The hip clevis hangs a humanoid robot's leg from the drive that turns it about the vertical. Datum: the centre of that drive's downward output face. Sizes in mm.

- Drive: Ø66 face, Ø16 spigot 3 high, six M4 threads on Ø57; at its left, between threads, a Ø4 dowel 3 high.
- Hip axle: Ø16, crosswise, 15 forward and 25 below. An M5 set screw from behind must lock it.
- The thigh's lugs stand 44 apart. A Ø26 thrust ring, 6.9 thick, fills each gap with 0.1 play and must be kept central.
- Linear drive: ball 13.9 wide on a Ø10 pin, 20 behind and 55 below; jam nut 16 across flats; 5.5 kN peak. Its other end turns on a pin in the thigh, 12 behind and 263 below when standing.
- The thigh swings 25° back and 100° forward. Its rubber-sleeved stop pin, Ø16 × 32, hangs 18 forward and 55 below when standing. It must meet the clevis 2° past each end.
- 200 a year, indoors.

One piece has to join a bolted face, an axle and a lever, so it is milled from 7075.

The body is 32 mm wide: the 44 mm between the lugs, less two rings and their play, plus a 1 mm seat on each side that keeps the rings central. The lever pin sits 46 mm from the axle in a 14 mm fork. Its cheeks are 9 mm thick, so the peak load bears on them at 5500 / (2 × 9 × 10) = 31 MPa. Ahead of the pin the slot widens to 19.2 mm for the jam nut.

The top plate is 8 mm thick. Wells from below leave 4 mm under the M4 heads, so the screws go in from underneath.

Both stops are part of the piece. A round hollow below the axle meets the sleeve when the leg swings back. A lip reaching 47 mm forward, backed by a wall, meets it when the leg swings up.

CAD program (FreeCAD, mm):

```python
"""Hip clevis. x is the robot's left, y its back and z the height above the floor; the centre of the drive's output face is at (0, 0, 853)."""

import math
import FreeCAD as App
import Part
from FreeCAD import Vector

HIP_ROLL_Z = 913
YAW_DROP = 60  # from a roll axis of the pelvis to the output face of its yaw drive
HIP = (-15, 828)
CLEAR = {2: 2.4, 2.5: 2.9, 3: 3.4, 4: 4.5, 5: 5.5, 6: 6.6, 8: 9, 10: 11}
SINK = {2: 4.3, 3: 6.2, 4: 7.5, 5: 9.5, 10: 17}
SLIP = 0.04
LEAD = 0.4
FIRM = 0.03
OUTPUT_DOWEL = 4
DOWEL_PLAY = 0.1


def polar(radius, angle):
    return radius * math.cos(math.radians(angle)), radius * math.sin(math.radians(angle))


def circle_of(pcd, count):
    return [polar(pcd / 2, 360 * k / count) for k in range(count)]


SPIGOT = 16
HEAVY = dict(hub=66, out_pcd=57)
HIP_LEVER = (20, 798)
CLEVIS_HALF = 16
MAIN_PIN = 16
LINK_PIN = 10
THRUST_D = 26
THRUST_SEAT = 1
HIP_STOP, HIP_BUFFER, HIP_STOPS_AT, STOP_LIP_Y = (-18, 798), (16, 32), -27, -47  # a sleeved pin in the thigh meets the clevis 2 degrees past each end of the range
EYE_FORK = 7
PLANES = {"x": App.Rotation(Vector(1, 1, 1), 120), "y": App.Rotation(Vector(1, 0, 0), 90), "z": App.Rotation()}
WAYS = {"+x": Vector(1, 0, 0), "-x": Vector(-1, 0, 0), "+y": Vector(0, 1, 0), "-y": Vector(0, -1, 0), "+z": Vector(0, 0, 1), "-z": Vector(0, 0, -1)}


def closed(corners):
    """A face from corners (way in, middle of the arc or None, way out), joined by lines."""
    edges = []
    for (start, middle, end), following in zip(corners, corners[1:] + corners[:1]):
        if middle is not None:
            edges.append(Part.Arc(start, middle, end).toShape())
        if (following[0] - end).Length > 1e-6:
            edges.append(Part.makeLine(end, following[0]))
    return Part.Face(Part.Wire(edges))


def figure(*points):
    """A polygon; a third number rounds that corner."""
    spots, corners = [Vector(p[0], p[1], 0) for p in points], []
    for k, p in enumerate(points):
        here = spots[k]
        if len(p) == 2 or not p[2]:
            corners.append((here, None, here))
            continue
        a, b = (spots[k - 1] - here).normalize(), (spots[(k + 1) % len(spots)] - here).normalize()
        half = math.acos(a.dot(b)) / 2
        corners.append((here + a * (p[2] / math.tan(half)), here + (a + b).normalize() * (p[2] / math.sin(half) - p[2]), here + b * (p[2] / math.tan(half))))
    return closed(corners)


def belt(*wheels):
    """The outline that a belt takes anticlockwise round circles (u, v, radius); a negative radius is a hollow, 0 a corner."""
    headings = [math.atan2(b[1] - a[1], b[0] - a[0]) - math.asin((b[2] - a[2]) / math.dist(a[:2], b[:2])) for a, b in zip(wheels, wheels[1:] + wheels[:1])]
    corners = []
    for k, (u, v, r) in enumerate(wheels):
        start, end = headings[k - 1], headings[k]
        sweep = (end - start) % math.tau if r > 0 else -((start - end) % math.tau)
        on = [Vector(u + r * math.sin(t), v - r * math.cos(t), 0) for t in (start, start + sweep / 2, end)]
        corners.append((on[0], on[1] if r else None, on[2]))
    return closed(corners)


def oblong(u0, u1, v0, v1, radius=0):
    return figure((u0, v0, radius), (u1, v0, radius), (u1, v1, radius), (u0, v1, radius))


def prism(axis, start, end, face):
    face.Placement = App.Placement(spot(axis, start, 0, 0), PLANES[axis])
    return face.extrude(WAYS["+" + axis] * (end - start))


def spot(axis, level, u, v):
    return {"x": Vector(level, u, v), "y": Vector(u, level, v), "z": Vector(u, v, level)}[axis]


def holes(way, level, places, *steps):
    """Holes that go in along `way` from the face at `level`; each step is (diameter, depth from that face)."""
    return [Part.makeCylinder(d / 2, depth, spot(way[1], level, *p), WAYS[way]) for p in places for d, depth in steps]


def bores(way, level, places, diameter, depth):
    """Reamed or bored holes with a lead-in chamfer."""
    mouths = [Part.makeCone(diameter / 2 + LEAD, diameter / 2, LEAD, spot(way[1], level, *p), WAYS[way]) for p in places]
    return holes(way, level, places, (diameter, depth)) + mouths


def turn(points, angle, centre=(0, 0)):
    """A hole pattern turned about its middle and moved to a centre."""
    c, s = math.cos(math.radians(angle)), math.sin(math.radians(angle))
    return [(centre[0] + u * c - v * s, centre[1] + u * s + v * c) for u, v in points]


def axle_bore(half, axis):
    """The bore of a hip or knee axle, with a seat for a thrust ring at each end."""
    cutters = holes("-x", half, [axis], (MAIN_PIN, 2 * half))
    for way, level in (("-x", half), ("+x", -half)):
        cutters += holes(way, level, [axis], (THRUST_D + SLIP, THRUST_SEAT))
    return cutters


top = HIP_ROLL_Z - YAW_DROP
under, screws, rim = top - 8, turn(circle_of(HEAVY["out_pcd"], 6), 90), HEAVY["hub"] / 2 + 1
stop = turn([(HIP_STOP[0] - HIP[0], HIP_STOP[1] - HIP[1])], -HIP_STOPS_AT, HIP)[0]

plate = prism("z", under, top, belt((0, 0, rim), (CLEVIS_HALF, rim, 0), (-CLEVIS_HALF, rim, 0), (0, 0, rim), (-19, STOP_LIP_Y + 2, 2), (19, STOP_LIP_Y + 2, 2)))
cheeks = prism("x", -CLEVIS_HALF, CLEVIS_HALF, belt((-34, under, 0), (-30, 825, 4), (*HIP, 15), (*stop, -HIP_BUFFER[0] / 2), (*HIP_LEVER, 11), (rim - 10, 812, 10), (rim, under, 0)))
front_wall = prism("x", -21, 21, figure((-34, 823), (-29, 823), (-29, under, 3.2), (-25, under), (-25, under + 1), (-34, under + 1)))
clevis = plate.fuse(cheeks).removeSplitter().fuse(front_wall).removeSplitter()

cutters = [
    prism("y", -40, 40, oblong(-EYE_FORK, EYE_FORK, 780, HIP[1] - 15.5)),
    prism("z", 780, HIP[1] - 15.5, oblong(-9.6, 9.6, -50, HIP_LEVER[0] - 11, 3.2)),  # room for the rod end's nut
]
cutters += holes("-z", top, [(HEAVY["out_pcd"] / 2, 0)], (OUTPUT_DOWEL + DOWEL_PLAY, top - under))
cutters += bores("-z", top, [(0, 0)], SPIGOT, 5)
cutters += holes("+z", 780, screws, (SINK[4], top - 4 - 780), (CLEAR[4], 80))
cutters += axle_bore(CLEVIS_HALF, HIP)
cutters += holes("-y", 35, [(0, HIP[1])], (7, 32), (5, 35 - HIP[0]))  # for the set screw on the pin
cutters += bores("-x", CLEVIS_HALF, [HIP_LEVER], LINK_PIN - FIRM, 2 * CLEVIS_HALF)
for cutter in cutters:
    clevis = clevis.cut(cutter)

result = clevis.removeSplitter()
Part.show(result)
```
